Design the piece that joins an exoskeleton's thigh tube to its knee drive.

- Datum: knee axis; X down the leg, Z outward from the housing's face.
- The aluminium tube runs along X at Z 13 and ends at X −65. It is 25 mm outside with a 20 mm bore, which opens to 22.2 mm over its last 5.5 mm, and to 24.2 mm at the rim. A 5 mm pin crosses it along Y at X −80.
- The drive's deck is at Z 16 and ends at radius 48; beyond it the housing's face lies at Z 0. At radius 41.5 about the axis it has M6 threads at 135, 165, 195 and 225 degrees, and 5 mm dowels at 150 and 210.
- A brake 56 mm across stands on the axis.
- The drive's cover leaves an opening 41 mm wide, up to Z 28.5. Its screw posts at 148 and 212 degrees reach in to radius 49.
- The worst moment is 140 N·m about Z, with the knee locked. Ordinary steps load it to 39 N·m, over and over.
- On one leg the frame's weight adds up to 48 N·m about Y at each step: 19.2 kg, up to 256 mm to the side of the tube, if the wearer bears none of it.
- 300 a year.

Bending at the tube's mouth settles this part. A spigot of 19.75 mm fits the bore with room for adhesive, and is 30 mm long with the pin at its middle. Where it leaves the bore the worst moment about Z gives 140,000 / (π × 19.75³ / 32) = 185 MPa, and 196 MPa with the frame's weight. Ordinary steps with that weight come to √(39² + 48²) = 62 N·m, or 82 MPa. That asks for 7075-T6.

A sharp shoulder there would start fatigue cracks. The spigot flares by radii of 15 and 1.2 mm into a 24.8 mm collar, and that by R3 into the neck. The hole drilled up the spigot stops short of the flare.

The neck is 40 mm wide, to pass the cover. It ends in a curved flange of radius 30 to 48.5, which goes round the brake. The flange is 12 mm thick, with the M6 heads sunk so that 4 mm lies under them. Flange and neck are milled from plate; spigot, flare and collar are turned.

The part in build123d (millimetres):

```python
"""Knee lug."""

import math
from functools import cache
from build123d import *

LEAD = 0.5  # lead-in chamfer of seats, pilots and shaft ends
TIGHT = 0.02
CLEAR = {2: 2.4, 3: 3.4, 4: 4.5, 5: 5.5, 6: 6.6}
DECK_Z = 16
FORK_PCR = 41.5
FORK_SCREWS = (-45, -15, 15, 45)
FORK_DOWELS = (-30, 30)
DOWEL_D = 5
DOWEL_SLIP = 5.05
TUBE_BORE = 20
SPIGOT_D, SPIGOT_HOLE = TUBE_BORE - 0.25, (10, 18)
FLARE_RISE = 1.2
FLARE_L = 5
FLARE_R = (15, 1.2, 3)
LUG_COLLAR_D = 24.8
LUG_COLLAR_L = 5
END_X = 60
SPIGOT_L = 30
CROSS_PIN = 15
FORK_R = (30, 48.5)
FORK_SPAN = 55
FORK_SEAT_Z = 20
FORK_SEAT_D = 10.5
LUG_NECK, LUG_TOP, RISER_X, RISER_R = 40, 28, -51.5, 3
LUG_TUBE_Z = 13


def polar(radius, angle, x=0):
    return x + radius * math.cos(math.radians(angle)), radius * math.sin(math.radians(angle))


def both(spots):
    """Spots and their twins across the X axis."""
    return [(x, way * y) for x, y in spots for way in (1, -1)]


DOWEL_SEAT = DOWEL_D - TIGHT
FORK_SPOTS = [polar(FORK_PCR, 180 + a) for a in FORK_SCREWS]
FORK_DOWEL_SPOTS = [polar(FORK_PCR, 180 + a) for a in FORK_DOWELS]
SHOULDER_X = -END_X - LUG_COLLAR_L


def level(z):
    return Plane.XY.offset(z)


def above(spots, z):
    """Mouths of holes, or seats of screws, on a face that looks along +Z."""
    return [Pos(x, y, z) for x, y in spots]


def below(spots, z):
    return [Pos(x, y, z) * Rot(180, 0, 0) for x, y in spots]


def facing(point, way):
    return Location(Plane(point, z_dir=way))


@cache
def turned(*outline):
    """A solid of revolution about Z from (radius, z) corners."""
    with BuildPart() as part:
        with BuildSketch(Plane.XZ):
            Polygon(*outline, align=None)
        revolve(axis=Axis.Z)
    return part.part


def holes(mouths, *steps, lead=0, point=False):
    """Stepped holes: (diameter, depth) from the mouth down, with a lead-in, and a drill's point if blind."""
    outline, top = [(0, 0)], 0
    for d, depth in steps:
        outline += [(d / 2 + lead, 0), (d / 2, -lead)] if lead and not top else [(d / 2, -top)]
        outline.append((d / 2, -depth))
        top = depth
    outline.append((0, -top - point * steps[-1][0] / 2 / math.tan(math.radians(59))))
    with Locations(*mouths):
        add(turned(*outline), mode=Mode.SUBTRACT)


def block(x, y, z, mode=Mode.ADD):
    """A box between two values on each axis."""
    with Locations((sum(x) / 2, sum(y) / 2, sum(z) / 2)):
        Box(abs(x[1] - x[0]), abs(y[1] - y[0]), abs(z[1] - z[0]), mode=mode)


def wide(size):
    return -size / 2, size / 2


def near(vertices, spots):
    return [min(vertices, key=lambda v: math.hypot(v.X - x, v.Y - y)) for x, y in spots]


def sector(radius, start, end):
    with BuildSketch() as sketch:
        with BuildLine():
            ThreePointArc(*(polar(radius, a) for a in (start, (start + end) / 2, end)))
            Polyline(polar(radius, end), (0, 0), polar(radius, start))
        make_face()
    return sketch.sketch


def rounded_polygon(points):
    """A face from (x, y, corner radius) points."""
    with BuildSketch() as sketch:
        Polygon(*(p[:2] for p in points), align=None)
        for x, y, radius in points:
            if radius:
                fillet(near(sketch.vertices(), [(x, y)]), radius)
    return sketch.sketch


def fork_outline(neck, reach):
    """The curved flange that bolts to a drive's deck, and its neck along -X."""
    with BuildSketch() as outline:
        add(sector(FORK_R[1], 180 - FORK_SPAN, 180 + FORK_SPAN))
        Circle(FORK_R[0], mode=Mode.SUBTRACT)
        fillet(outline.vertices(), 3)
        with Locations((-(reach + 40) / 2, 0)):
            Rectangle(reach - 40, neck)
        fillet(near(outline.vertices(), both([(-math.sqrt(FORK_R[1] ** 2 - neck ** 2 / 4), neck / 2)])), 4.5)
    return outline.sketch


def fork_holes(top):
    holes(above(FORK_SPOTS, top), (FORK_SEAT_D, top - FORK_SEAT_Z), (CLEAR[6], top - DECK_Z))
    holes(below(FORK_DOWEL_SPOTS, DECK_Z), (DOWEL_SLIP, top - DECK_Z), lead=LEAD)


def spigot_section():
    """Half of it, with its collar."""
    r, collar, tip, (long, short, root) = SPIGOT_D / 2, LUG_COLLAR_D / 2, SHOULDER_X - SPIGOT_L, FLARE_R
    return rounded_polygon([(tip, 0, 0), (RISER_X, 0, 0), (RISER_X, LUG_NECK / 2 - 1, 0), (-END_X, LUG_NECK / 2 - 1, 0), (-END_X, collar, root), (SHOULDER_X, collar, 0),
                            (SHOULDER_X, r + FLARE_RISE, short), (SHOULDER_X - FLARE_L, r, long), (tip + LEAD, r, 0), (tip, r - LEAD, 0)])


with BuildPart() as lug:
    revolve(level(LUG_TUBE_Z) * spigot_section(), axis=Axis((0, 0, LUG_TUBE_Z), (1, 0, 0)))
    block((SHOULDER_X - SPIGOT_L, -END_X), wide(LUG_NECK), (0.5, LUG_TOP), Mode.INTERSECT)
    block((-END_X, RISER_X), wide(LUG_NECK), (0.5, DECK_Z))
    extrude(level(DECK_Z) * fork_outline(LUG_NECK, END_X), amount=LUG_TOP - DECK_Z)
    fillet(lug.edges().sort_by_distance((RISER_X, 0, DECK_Z))[0], RISER_R)
    holes([facing((SHOULDER_X - SPIGOT_L, 0, LUG_TUBE_Z), (-1, 0, 0))], SPIGOT_HOLE, point=True)
    holes([facing((SHOULDER_X - CROSS_PIN, TUBE_BORE / 2, LUG_TUBE_Z), (0, 1, 0))], (DOWEL_SEAT, TUBE_BORE))
    fork_holes(LUG_TOP)

result = lug.part
```
